- Two jobs in a tracked robot: stiffen the side plates where the front axles are clamped, and hold two motor plugs.
- Datum: x = 0 at the middle axle, positive rearward; z = 0 on the floor.
- Side plates: inner faces 186 mm apart, 2 mm thick, M3 holes at x -54 and -34, z 35.
- Front axles: an M4 screw passes through each plate from inside at z 29.4 and adjusts from x -74.1 to -68.1, under a 12 mm washer.
- Load: a jammed track pulls each axle with 176 N, nearly level and rearward, 34 mm outboard of the plate. One plate alone would yield.
- Plugs: panel cut-out 11 x 7.2 mm with a 2.4 x 1.5 keying notch; ears grip up to 2.1 mm. Leads arrive from the rear, mating halves from the front.
- Room: motors begin at x 17; a deck lies at z 106, with a lead opening centred at x -11.
- Yearly need: 1,000.

Since one plate is too weak at the axle, the brace must lie flat against it there. Its end flanges are 55 mm long, run from z 21 up to 50, and repeat the axle's slot, so the screw clamps 4 mm of metal instead of 2.

A web across the top joins the flanges and carries the axles' bending from side to side. It is wide at the ends and 20 mm wide in the middle, where 176 x 34 = 6.0 N m gives 5,984 / (2 x 20² / 6) = 45 MPa. Corners of 10 mm radius ease the change of width.

A tab 50 mm wide is folded up at the rear edge. It holds both plugs at z 60, above the web, so the mating halves have room in front, and its 2 mm suits the ears.

All this comes from one laser-cut blank of 5052-H32: the tab is folded up first, then the ends down.

The model, in build123d:

```python
"""Front brace. One sheet, with both ends folded down and the plugs' tab folded up."""

from collections import namedtuple
from build123d import *

LEFT, RIGHT = SIDES = (-1, 1)
Thread = namedtuple("Thread", "d pitch core clear")
M3 = Thread(3, 0.5, 2.5, 3.4)
M4 = Thread(4, 0.7, 3.3, 4.5)
LINK_PITCH = 8.3
KNUCKLE_R = 1.7  # from the track's pins up to the face on which the wheels run
CLEAT_TOP = 3.2
PIN_Z = CLEAT_TOP
WHEEL_D = 49
AXLE_Z = PIN_Z + KNUCKLE_R + WHEEL_D / 2
REAR_X = 72
GROUND_LINKS = 17
FRONT_X = REAR_X - GROUND_LINKS * LINK_PITCH
SHEET, BEND_R = 2, 2
FRAME_WIDTH = 190
SLOT_BACK, SLOT_FORWARD = 1, 5  # the front axle's travel from a taut new track: back to close it, forward to take up more than one link
OUTSIDE_Y = FRAME_WIDTH / 2
INSIDE_Y = OUTSIDE_Y - SHEET
BRACE_X, BRACE_Z, BRACE_WIDTH = 44, 24, 30
BRACE_ROUND = 3
BRACE_SCREW_SPAN, BRACE_SCREW_H = 20, 11
BRACE_FLAT_Y = INSIDE_Y - SHEET - BEND_R
FRONT_BRACE_NOSE, FRONT_BRACE_FOOT, FRONT_BRACE_TOP = -84, 21, 50
WAIST_WIDTH, WAIST_LENGTH, WAIST_FLARE, WAIST_ROUND = 20, 96, 35, 10
PANEL_WIDTH, PANEL_TOP = 50, 69  # the upturned tab that holds the plugs
FRONT_BRACE_BACK = BRACE_WIDTH / 2 - BRACE_X
FRONT_FLAT_Z, PANEL_FLAT_Z = FRONT_BRACE_TOP - SHEET - BEND_R, FRONT_BRACE_TOP + BEND_R  # where the bends meet flange and tab
PANEL_X = FRONT_BRACE_BACK + BEND_R + SHEET  # its rear face
PLUG_WINDOW, PLUG_NOTCH = (11, 7.2), (2.4, 1.5)  # its panel cut-out, with the notch that keys it
PLUG_Y, PLUG_Z = 13, 60


def brace_screw_points():
    """In x and z: this brace's two screws, then two at the robot's rear, which this part does not use."""
    return [(end * BRACE_X + k * BRACE_SCREW_SPAN / 2, BRACE_Z + BRACE_SCREW_H) for end in (-1, 1) for k in (-1, 1)]


def tension_slot_sketch():
    """The front axle's slot, in x and z."""
    with BuildSketch() as slot:
        with Locations((FRONT_X + (SLOT_BACK - SLOT_FORWARD) / 2, AXLE_Z)):
            SlotCenterToCenter(SLOT_BACK + SLOT_FORWARD, M4.clear)
    return slot.sketch


def bend_sketch(centre, quadrant):
    """The section of a 90 degree bend about its centre; quadrant says which way it lies."""
    with BuildSketch() as bend:
        with Locations(centre):
            Circle(BEND_R + SHEET)
            Circle(BEND_R, mode=Mode.SUBTRACT)
            Rectangle(BEND_R + 2 * SHEET, BEND_R + 2 * SHEET, align=quadrant, mode=Mode.INTERSECT)
    return bend.sketch


def front_web_sketch():
    """The flat of the front brace between its bends, in x and y."""
    waist_x, waist_y = FRONT_BRACE_BACK - WAIST_WIDTH, WAIST_LENGTH / 2
    with BuildSketch() as web:
        with Locations((FRONT_BRACE_NOSE, 0)):
            Rectangle(FRONT_BRACE_BACK - FRONT_BRACE_NOSE, 2 * BRACE_FLAT_Y, align=(Align.MIN, Align.CENTER))
        Polygon((FRONT_BRACE_NOSE, -waist_y - WAIST_FLARE), (waist_x, -waist_y), (waist_x, waist_y), (FRONT_BRACE_NOSE, waist_y + WAIST_FLARE),
                align=None, mode=Mode.SUBTRACT)
        fillet(web.vertices().filter_by(lambda v: abs(v.Y) < BRACE_FLAT_Y - SHEET), WAIST_ROUND)
    return web.sketch


def front_flange_sketch():
    """An end flange of the front brace below its bend, in x and z."""
    slot = tension_slot_sketch()
    with BuildSketch() as flange:
        with Locations((FRONT_BRACE_NOSE, FRONT_BRACE_FOOT)):
            Rectangle(FRONT_BRACE_BACK - FRONT_BRACE_NOSE, FRONT_FLAT_Z - FRONT_BRACE_FOOT, align=Align.MIN)
        fillet(flange.vertices().group_by(Axis.Y)[0], BRACE_ROUND)
        with Locations(*brace_screw_points()[:2]):
            Circle(M3.clear / 2, mode=Mode.SUBTRACT)
        add(slot, mode=Mode.SUBTRACT)
    return flange.sketch


def panel_sketch():
    """The plugs' tab above its bend, in y and z."""
    with BuildSketch() as panel:
        with Locations((0, PANEL_FLAT_Z)):
            Rectangle(PANEL_WIDTH, PANEL_TOP - PANEL_FLAT_Z, align=(Align.CENTER, Align.MIN))
        fillet(panel.vertices().group_by(Axis.Y)[-1], BRACE_ROUND)
        with Locations(*[(side * PLUG_Y, PLUG_Z) for side in SIDES]):
            Rectangle(*PLUG_WINDOW, mode=Mode.SUBTRACT)
            with Locations((0, PLUG_WINDOW[1] / 2)):
                Rectangle(*PLUG_NOTCH, align=(Align.CENTER, Align.MIN), mode=Mode.SUBTRACT)
    return panel.sketch


web, flange, panel = front_web_sketch(), front_flange_sketch(), panel_sketch()
end_bend = bend_sketch((BRACE_FLAT_Y, FRONT_FLAT_Z), (Align.MIN, Align.MIN))
panel_bend = bend_sketch((FRONT_BRACE_BACK, PANEL_FLAT_Z), (Align.MIN, Align.MAX))
with BuildPart() as brace:
    extrude(Plane.XZ.offset(-INSIDE_Y) * flange, amount=SHEET, dir=(0, -1, 0))
    extrude(Plane.YZ.offset(FRONT_BRACE_NOSE) * end_bend, amount=FRONT_BRACE_BACK - FRONT_BRACE_NOSE, dir=(1, 0, 0))
    mirror(about=Plane.XZ)
    extrude(Plane.XY.offset(FRONT_BRACE_TOP) * web, amount=SHEET, dir=(0, 0, -1))
    extrude(Plane.XZ * panel_bend, amount=PANEL_WIDTH / 2, both=True)
    extrude(Plane.YZ.offset(PANEL_X) * panel, amount=SHEET, dir=(-1, 0, 0))

result = brace.part
```
